The arm of a small classroom robot hangs on two uprights that would sway on their feet. This part ties one upright to the front of the frame. Measure from the front face of the frame's front member, at its lower screw.

1. At the bottom it lies on that front face, with 8-32 screws at heights 0 and 12.7 mm.
2. At the top it lies on the upright's front face, 142 mm further back, with screws at 166.3 and 179 mm.
3. On the way it passes over a control box whose front upper edge, rounded 3 mm, is 27 mm back and 43.5 mm up.
4. An arm that stalls with its claw jammed pushes along it with up to 41 N.
5. Motor leads run up its edges under 2.5 mm cable ties that must not slide.
6. Pupils use a 12.7 mm grid of 4.6 mm square holes.

We need 40,000 a year, for indoor use.

Both ends lie flat on upright faces, and between them the part only has to lean back. A strip with two opposite bends does that: 12.7 mm wide, 254 mm long flat, in 1.17 mm DC01. It is pierced and blanked flat, then bent on a brake and plated.

Twenty square holes run along it at 12.7 mm. The bend angle, about 47.6°, is the one that brings the last two holes onto the upright's screws. The first bend begins level with the front member's rounded top corner, and the strip then clears the box's rounded edge by more than a millimetre.

The sloping part is 190 mm long. Counting only the 8.1 mm of steel left beside a hole, it buckles at π² × 210,000 × 1.08 / 190² = 62 N, against 41 N.

Notches in both edges, midway between the holes, hold the cable ties. There are none at the two bends.

The model, in CadQuery:

```python
"""Brace. The origin is the middle of its lower end, on its front side: 6.35 mm below the lower screw and 1.17 mm in front of the front member's face. y runs up and z runs back."""

import functools
from math import cos, degrees, radians, sin
import cadquery as cq

PITCH = 12.7
HALF = PITCH / 2
SHEET = 1.17
BEND_R = 0.6
BEND_ZONE = BEND_R + SHEET  # from a flange's outer face to where the flat begins
HOLE, HOLE_R = 4.6, 0.6  # square frame hole, clears an 8-32 UNC screw
MARK = 1.7  # half width of a cutting mark
RAIL_HOLES = 16
UPRIGHT_HOLES = 15
BRACE_HOLES = 20
RAIL_END = RAIL_HOLES * HALF
BRACE_R, BRACE_K = 1.8, 0.43
WHEEL_R = 50.8
AXLE_Z = WHEEL_R
DECK = AXLE_Z + PITCH + SHEET  # top of the cross angles
REAR_WALL = 3 * PITCH  # front face of the rear angle's upright flange
PIVOT_Z = DECK + (UPRIGHT_HOLES - 1) * PITCH


def hole_row(count, start=0):
    return [start + HALF + k * PITCH for k in range(count)]


BRACE_FOOT = 2 * PITCH + SHEET - BEND_ZONE  # straight up the front angle, before the first bend
BRACE_NOTCHES = [k * PITCH for k in range(BRACE_HOLES + 1) if k not in (2, 17)]  # none in the two bends


@functools.cache
def brace_bends():
    """Angle, bend allowance and slope length that bring the brace's last holes onto the upright's third and fourth from the top."""
    middle, reach = BRACE_R + SHEET / 2, RAIL_END + REAR_WALL + 2 * SHEET
    shortfall = (BRACE_HOLES - 1) * PITCH - (PIVOT_Z - 3 * HALF - (AXLE_Z - HALF))
    low, high = radians(30), radians(70)
    for _ in range(40):
        a = (low + high) / 2
        allowance, slope = a * (BRACE_R + BRACE_K * SHEET), (reach - 2 * middle * (1 - cos(a))) / sin(a)
        low, high = (low, a) if slope * (1 - cos(a)) + 2 * (allowance - middle * sin(a)) > shortfall else (a, high)
    return degrees(a), allowance, slope


def along_brace(length):
    """The place on the brace's middle plane at that length of the flat strip."""
    angle, allowance, slope = brace_bends()
    place, middle = cq.Location((0, 0, SHEET / 2)), BRACE_R + SHEET / 2
    for run, turn in ((BRACE_FOOT, 0), (allowance, 1), (slope, 0), (allowance, -1), (BRACE_HOLES * PITCH, 0)):
        step = max(0, min(run, length))
        if turn:
            place = (
                place
                * cq.Location((0, 0, turn * middle))
                * cq.Location((0, 0, 0), (1, 0, 0), turn * angle * step / run)
                * cq.Location((0, 0, -turn * middle))
            )
        else:
            place = place * cq.Location((0, step, 0))
        length -= run
    return place


def edge(d, side):
    return (along_brace(d) * cq.Location((0, 0, side * SHEET / 2))).toTuple()[0][1:]


_, allowance, slope = brace_bends()
first, second, length = BRACE_FOOT, BRACE_FOOT + allowance + slope, BRACE_HOLES * PITCH

brace = (
    cq.Workplane("YZ")
    .moveTo(*edge(0, 1))
    .lineTo(*edge(first, 1))
    .threePointArc(edge(first + allowance / 2, 1), edge(first + allowance, 1))
    .lineTo(*edge(second, 1))
    .threePointArc(edge(second + allowance / 2, 1), edge(second + allowance, 1))
    .lineTo(*edge(length, 1))
    .lineTo(*edge(length, -1))
    .lineTo(*edge(second + allowance, -1))
    .threePointArc(edge(second + allowance / 2, -1), edge(second, -1))
    .lineTo(*edge(first + allowance, -1))
    .threePointArc(edge(first + allowance / 2, -1), edge(first, -1))
    .lineTo(*edge(0, -1))
    .close()
    .extrude(HALF, both=True)
)

hole = cq.Workplane("XY").box(HOLE, HOLE, 2 * SHEET).edges("|Z").fillet(HOLE_R).val()
for d in hole_row(BRACE_HOLES):
    brace = brace.cut(cq.Workplane(obj=hole.moved(along_brace(d))))

notch = cq.Workplane("XY").workplane(offset=-1.5 * SHEET).polygon(4, 2 * MARK).extrude(3 * SHEET).val()
for d in BRACE_NOTCHES:
    for x in (HALF, -HALF):
        brace = brace.cut(cq.Workplane(obj=notch.moved(along_brace(d) * cq.Location((x, 0, 0)))))

result = brace
```
